An upright arm holds a 2 kg print head over a bench machine. Please design the piece that joins the arm to the deck.

Datum: centre of the joint on the deck's surface, x to the right, y to the rear.

- Deck: M6 threads, 10 mm deep, at (±19, ±19). Dowels of 3 mm stand 4 mm proud at (±23, 0).
- Arm: a plate 19 mm thick in x and 76 mm deep in y, centred. Its underside has M6 threads 16 mm deep at (0, ±12), and 5 mm dowels standing 10 mm proud at (0, ±29).
- Load: the head hangs 198 mm forward, and its hose tugs with 20 N at its top, about 400 mm above the deck. That makes up to 12 N m forward or 8 N m sideways.
- Room: the deck ends 39 mm behind the datum; a lead hole begins 32.7 mm to its left.

The arm is earthed to the deck through this piece and its screws. Ketone ink may splash it. 100 a year.

The arm's screws must come from below and the deck's from above, so the foot is a flat block with counterbores in both faces.

- **Thickness:** 13 mm. Each counterbore is 6.5 mm deep, which hides a 6 mm M6 head and leaves 6.5 mm of metal under it.
- **Plan:** 56 × 76 mm, as deep as the arm. The deck screws' counterbores clear the arm's sides by 4 mm, so a key reaches them with the arm fitted.
- **Strength:** sideways, the arm tips over its own edge, 9.5 mm from the screws. 8 N m / 0.0095 m = 842 N, shared by two M6 screws, which is little for them.
- **Location:** each dowel pair gets one round hole and one short slot, which takes up pitch error. The 5 mm pair goes right through; the 3 mm seats are 5 mm deep.

It is milled from 6061 bar in two set-ups, one for each face, and anodised because ketone ink attacks paint. The anodic film insulates, so the seats of all six screws are masked and stay bare: they carry the arm's earth.

CAD program (CadQuery, mm):

```python
"""Arm foot."""

import cadquery as cq

CLEAR = {2: 2.4, 2.5: 2.9, 3: 3.4, 4: 4.5, 5: 5.5, 6: 6.6}
CBORE = {2: 4.2, 3: 6, 4: 8.5, 6: 11}
REAM_STOCK, REAM_RUN_OUT = 0.2, 0.6  # on the diameter; drilled beyond a blind reamed hole
LEAD_IN = 0.3
SLIP = 0.02  # on a dowel's hole in the piece that is lifted off
DOWEL_SLOT = 0.6  # the second dowel of a pair lies in a slot, which takes up the error of their pitch
PEG_D = 3
PEG_ROOM = 5
DOWEL_D = 5
COLUMN = 76
SHOE_SIZE, SHOE_R, SHOE_SEAT = (56, COLUMN, 13), 5, 6.5
SHOE_SCREWS = [(x, y) for x in (-19, 19) for y in (-19, 19)]
SHOE_DOWELS = [(-23, 0), (23, 0)]
ARM_SCREWS = [(0, -12), (0, 12)]
ARM_DOWELS = [(0, -29), (0, 29)]


def dowel_seats(body, places, z, d, depth, up, angle):
    """The hole and the slot that go over a pair of dowels; the slot points at the hole."""
    hole, slot = places
    level = cq.Workplane("XY", origin=(0, 0, z))
    body = (
        body.copyWorkplane(level)
        .pushPoints([hole])
        .circle((d + SLIP) / 2)
        .cutBlind(up * depth)
        .copyWorkplane(level)
        .pushPoints([hole])
        .circle((d - REAM_STOCK) / 2)
        .cutBlind(up * (depth + REAM_RUN_OUT))
        .copyWorkplane(level)
        .pushPoints([slot])
        .slot2D(DOWEL_SLOT + d + SLIP, d + SLIP, angle)
        .cutBlind(up * depth)
    )
    for x, y in places:
        mouth = cq.selectors.BoxSelector((x - d, y - d, z - 0.1), (x + d, y + d, z + 0.1))
        body = body.edges(mouth).chamfer(LEAD_IN)
    return body


width, depth, height = SHOE_SIZE
foot = (
    cq.Workplane("XY")
    .box(width, depth, height, centered=(True, True, False))
    .edges("|Z")
    .fillet(SHOE_R)
    .faces(">Z")
    .workplane(origin=(0, 0, 0))
    .pushPoints(SHOE_SCREWS)
    .cboreHole(CLEAR[6], CBORE[6], height - SHOE_SEAT)
    .faces("<Z")
    .workplane(origin=(0, 0, 0))
    .pushPoints(ARM_SCREWS)
    .cboreHole(CLEAR[6], CBORE[6], height - SHOE_SEAT)
)
foot = dowel_seats(foot, ARM_DOWELS, height, DOWEL_D, height, up=-1, angle=90)
foot = dowel_seats(foot, SHOE_DOWELS, 0, PEG_D, PEG_ROOM, up=1, angle=0)

result = foot
```
